Dirt in our robot vacuum passes from a duct into a removable bin, and the joint between them has to be airtight at 1 kPa of suction. Design the seal.

The duct's opening is 70 mm wide and 15.5 mm high, with a flat face 3 mm wide all round it. The bin's flat front stands 2.8 mm from that face when latched, and has an opening of the same size opposite. While somebody pushes the bin home it can come 1 mm closer. The seal stays on the duct. It may push the bin outward with no more than 7 N, since the latch has to hold that and a finger has to release it.

The bin goes in and out straight, a few times a week, and the air carries dust and grit. Plan for 200,000 a year.

With only 7 N allowed along a joint this long, the seal has to be soft: foam rather than solid rubber. A flat ring die cut from strip is all the shape it needs, and it is glued to the duct. Ordinary open-cell foam would let air through a ring only 3 mm wide, so order a soft closed-cell or semi-closed-cell sealing grade, with no more than 12 kPa at 30% squeeze to stay under 7 N.

Its opening is 70 × 15.5 mm, so no edge stands in the air to catch hair. The outside is 76 × 21.5 mm, which uses the full 3 mm face.

The foam is 4 mm thick and closes to 2.8 mm, a squeeze of 30%. That follows small errors in the bin's position. Soft foam gives about 10 kPa there, and on 550 mm² the push is 5.5 N. When the bin is pushed 1 mm past its place, 1.8 mm of thickness remains, so the foam doesn't block the latch.

Corners have 1 mm radii, inside and out.

The part in CadQuery (millimetres):

```python
"""Inlet gasket."""

import cadquery as cq

DUCT_WALL = 3
FOAM = 4
INLET_W, Z_INLET = 70, (22, 37.5)

width = INLET_W
heights = Z_INLET

height = heights[1] - heights[0]
opening = cq.Workplane("XY").rect(width, height).extrude(FOAM).edges("|Z").fillet(1)

result = (
    cq.Workplane("XY")
    .rect(width + 2 * DUCT_WALL, height + 2 * DUCT_WALL)
    .extrude(FOAM)
    .edges("|Z")
    .fillet(1)
    .cut(opening)
)
```
